In a leg exercise machine, a ball screw's thrust is measured by two load cells. This part holds the screw's bearings in their housing and passes the thrust to the cells.

Datum: the housing's open face is x = 0, with the screw's axis at y = z = 0 and +x pointing away from the housing.

- Housing face: 38 mm square, with four M3 threads at y, z = ±14.
- Bearing: outer ring 28 mm in diameter, its end face at x = −1.5, as the seat is bored to suit the measured width of its two bearings. Only this ring may be touched.
- Load cells: at y = ±26, z = 0. They bear at x = 0, and their M4 studs reach to x = 9 and take nuts.
- Turning parts: a 16.5 mm spacer passes through. A locknut, 23 mm across corners, turns from x = 4.5 on.
- Side walls, with their lips, leave the room between y = ±33.
- Thrust: 650 N in either direction, shared by the two cells.
- Ten a year, indoors.

The locknut leaves 4.5 mm, so the plate is 4 mm thick. It is 62 × 38 mm, wide enough to reach both cells.

Each cell pulls with 325 N at 26 mm from the axis, and half the bearing ring pushes back at about 8 mm. Without any help from the housing, that is 5.9 N m on the weakest section, the 15 mm left beside the bore: 5,850 / (15 × 4² / 6) = 146 MPa. Aluminium 6061-T6 yields at about 240 MPa, so steel isn't needed.

A spigot 1.5 mm long and 27.8 mm across enters the housing and presses on the outer ring alone. The plate itself lies flat on the housing, so its screws cannot dish it. The 23 mm bore clears the turning spacer.

Spigot, outline and all holes are milled from one side, which keeps the spigot true to the screw holes. The part is then anodised.

The model, in OpenSCAD:

```openscad
// Bearing cap.

$fn = 96;

CLEAR_3 = 3.4;
CLEAR_4 = 4.5;
BLOCK_W = 62;
FIXED_BEARING = [12, 28, 8];
LIP_D = 23;
BOSS = 38;
BOSS_R = 5;
CAP_T = 4;
CAP_SPIGOT = 1.5;
CAP_HOLES = [for (y = [-14, 14], z = [-14, 14]) [y, z]];
CELL_Y = 26;
CELL_HOLES = [for (y = [-CELL_Y, CELL_Y]) [y, 0]];

SPIGOT_D = FIXED_BEARING[1] - 0.2;

eps = 0.01;

module rounded_rectangle(w, h, r) {
    offset(r = r)
        square([w - 2 * r, h - 2 * r], center = true);
}

module holes(points, d) {
    for (p = points)
        translate(p)
            circle(d = d);
}

module rod(d, x0, x1) {
    translate([x0, 0, 0])
        rotate([90, 0, 90])
            cylinder(d = d, h = x1 - x0);
}

module cap() {
    difference() {
        union() {
            rotate([90, 0, 90])
                linear_extrude(CAP_T)
                    difference() {
                        rounded_rectangle(BLOCK_W, BOSS, BOSS_R);
                        holes(CAP_HOLES, CLEAR_3);
                        holes(CELL_HOLES, CLEAR_4);
                    }
            rod(SPIGOT_D, -CAP_SPIGOT, eps);
        }
        rod(LIP_D, -CAP_SPIGOT - eps, CAP_T + eps);
    }
}

cap();
```
